Design the housing that hangs one axle bearing of a small rail trolley under its frame. The bearing is 17 × 30 × 7, its outboard face is the datum, and its axis lies 62.7 mm below a flat steel plate. That plate offers two countersunk M5 clearance holes, 11 mm either side of the axis along the track and 10 mm inboard of the datum. A 20 mm axle passes inboard, and a 21 mm spacer turns against the inner ring outboard. Screw heads under the plate leave 20.5 mm of room inboard of the datum. The bearing brings up to 300 N upward, and its outer ring must not creep or move inboard. The trolley works indoors. Yearly need: 450.

At 450 a year a casting die doesn't pay, so the block is milled from 6061 plate in two set-ups and the seat is bored.

The seat is 29.98 mm, a light press for the 30 mm ring, and 7 deep, so the bearing ends flush with the outboard face. Behind it the bore narrows to 26. That leaves a 2 mm shoulder for the outer ring and 3 mm of air round the axle.

The block is 20 thick, which fits the 20.5 mm of room and puts the two M5 threads in the middle of its thickness. They are 14 deep. A width of 38 leaves 4 mm of wall beside the seat. The load is small there: 300 N over some 210 mm² is about 1.4 MPa. The lower corners are rounded at 15 mm, roughly following the seat, and a 0.3 mm chamfer leads the bearing in.

The model, in CadQuery:

```python
"""Bearing block, from the bearing's axis at the outboard face: z points outboard, y up to the plate."""

import cadquery as cq

PROFILE = 40
PLATE = 5
SLEEPER_Z = 50
RAIL_H = 45
RAIL_Z = SLEEPER_Z + PROFILE
RAIL_TOP = RAIL_Z + RAIL_H
BASE_Z = 260
WHEEL_D = 115
TYRE_SQUEEZE = 0.2  # under the weight of the machine
AXLE_Z = RAIL_TOP + WHEEL_D / 2 - TYRE_SQUEEZE
B6903 = (17, 30, 7)
BLOCK_W, BLOCK_T, BLOCK_SCREWS, BLOCK_TAP, BLOCK_BORE = 38, 20, 22, 14, 26
BLOCK_SEAT = B6903[1] - 0.02
BLOCK_H = BASE_Z - PLATE - AXLE_Z

housing = (
    cq.Workplane("XY", origin=(0, -BLOCK_W / 2, -BLOCK_T))
    .box(BLOCK_W, BLOCK_H + BLOCK_W / 2, BLOCK_T, centered=(True, False, False))
    .faces(">Z")
    .workplane(origin=(0, 0, 0))
    .cboreHole(BLOCK_BORE, BLOCK_SEAT, B6903[2])
    .faces(">Z")
    .edges("%CIRCLE")
    .chamfer(0.3)
    .edges("|Z and <Y")
    .fillet(15)
)

screws = (
    cq.Workplane("XZ", origin=(0, BLOCK_H, 0))
    .pushPoints([(-BLOCK_SCREWS / 2, -BLOCK_T / 2), (BLOCK_SCREWS / 2, -BLOCK_T / 2)])
    .circle(5 / 2)  # M5
    .extrude(BLOCK_TAP)
)

result = housing.cut(screws)
```
